A drone holds its height with a pressure sensor on its circuit board. Propeller wash and sunlight upset the reading, so the sensor needs a cover that still lets pressure through.

Take the sensor's centre as the datum, with z = 0 on the board's top face. The sensor's port is in its top. The inside of the plastic canopy is about 5 mm above the board. A 0.6 mm aerial wire passes on one side, with its near edge 3.4 mm from the centre, and must not be pushed aside. On both sides, plugs begin 5.1 mm from the centre.

The canopy is fitted straight down over the finished board, and nobody can reach inside afterwards. There is no load beyond the cover's own squeeze. One per craft, 200,000 a year.

Air has to reach the port slowly and light not at all, which open-cell foam does. It is die cut from strip that is sticky on one face, so it needs no mould and no glue.

The block is 5 x 5 mm, which leaves 0.9 mm to the aerial wire. It is 5 mm high, the same as the room between board and canopy, so the sensor presses its own dent into the foam and the port is covered without a gap.

The sticky face goes on the canopy and the dry face comes down on the sensor. That way the foam is placed while the canopy is still open in the hand, and no adhesive touches the port. The corners are rounded by 1 mm.

The part in FreeCAD (millimetres):

```python
"""Barometer foam. Open-cell foam that keeps light and draught off the barometer. Its sticky face is on the canopy, and its dry face comes down on the port."""

import FreeCAD as App
import Part
from FreeCAD import Vector

FOAM, PAD_R = (5, 5, 5), 1

piece = Part.makeBox(*FOAM, Vector(-FOAM[0] / 2, -FOAM[1] / 2, 0))
upright = [e for e in piece.Edges if abs(e.CenterOfMass.z - FOAM[2] / 2) < 1e-6]
piece = piece.makeFillet(PAD_R, upright)

result = piece
Part.show(result)
```
